Two of these upright supports, 600 mm apart, carry six gas bottles lying across a submersible's frame.

- **Datum:** middle of the lower fixing plate's top face; u toward the bow, v upward, mm.
- **Bottles (u, v):** 244 mm diameter at (-75, 184) and (-255, 569); 140 mm at (-40, 424) and (255, 444); 110 mm at (108, 444) and (-250, 324). They slide in endways and may be oversize or oval within ISO 9809-1.
- **Clamping:** a lined band beside the support grips each bottle and is welded to the support, never to the bottle.
- **Fixing:** steel plates, 130 mm long in u, lie below v = 0 and above v = 536, both centred on u = 0.
- **Room:** a 380 mm tank is centred at (0, 888).
- **Load:** half of 224 kg (190 kg of bottles and 34 kg of gas when full), plus the craft's motion.
- **Environment:** sea water.
- **Needed:** 2 a year.

Six bottles in fixed places suggest one flat plate with six holes. A frame of bent straps would need many more joints and a jig to hold the centres. I cut the plate by laser from 16 mm S355, which welds to the base plates and bands, and paint it.

The holes are 253, 145 and 114 mm, about 3.5 % over the bottles' nominal size. That passes an oversize or oval bottle, while the bands hold it clear of the edge.

Each hole has a rim of about 16 mm. Straight links 56 mm wide join the rims, and the plate between them is left out to save weight.

The bottles' centre of mass lies about 95 mm aft of the fixing plates' middle. The plate therefore has a 100 mm wide foot and a 70 mm wide head, and is welded at both so that it can't rock.

The model, in build123d:

```python
"""Bottle rack, drawn flat in the craft's coordinates: x = u - 1320, y = v + 116, and z runs through the plate."""

from math import atan2, degrees
from build123d import *

TUBE = 50
FRAME_TOP = 720
SHELF_Z = 100
BANK_X = -1320
RACK_T = 16
RACK_RIM = 16
BANK_BASE_T = 16
BANK_SHIM = (TUBE, 100, 2)  # picked from 1 to 5 on fitting
BANK_TOP = FRAME_TOP - TUBE - BANK_SHIM[2] - BANK_BASE_T
RACK_PLAY = 1.035
BOTTLES = [("Air bottle", -1395, 300, 122), ("Air bottle", -1575, 685, 122), ("Oxygen bottle", -1360, 540, 70),
           ("Oxygen bottle", -1065, 560, 70), ("Reserve bottle", -1212, 560, 55), ("Reserve bottle", -1570, 440, 55)]


def round_holes(points, d):
    with Locations(*[p[:2] for p in points]):
        Circle(d / 2, mode=Mode.SUBTRACT)


with BuildPart() as part:
    with BuildSketch():
        for _, x, z, r in BOTTLES:
            with Locations((x, z)):
                Circle(round(r * RACK_PLAY) + RACK_RIM)
        for a, b in ((0, 2), (0, 5), (5, 1), (1, 2), (2, 4), (4, 3)):
            u, v = Vector(BOTTLES[a][1:3]), Vector(BOTTLES[b][1:3])
            with Locations((u + v) / 2):
                Rectangle((v - u).length, 56, rotation=degrees(atan2((v - u).Y, (v - u).X)))
        with Locations((BANK_X - 5, SHELF_Z + BANK_BASE_T)):
            Rectangle(100, 130, align=(Align.CENTER, Align.MIN))
        with Locations((BANK_X, BANK_TOP)):
            Rectangle(70, 90, align=(Align.CENTER, Align.MAX))
        for _, x, z, r in BOTTLES:
            round_holes([(x, z)], round(2 * r * RACK_PLAY))
    extrude(amount=RACK_T)

result = part.part
```
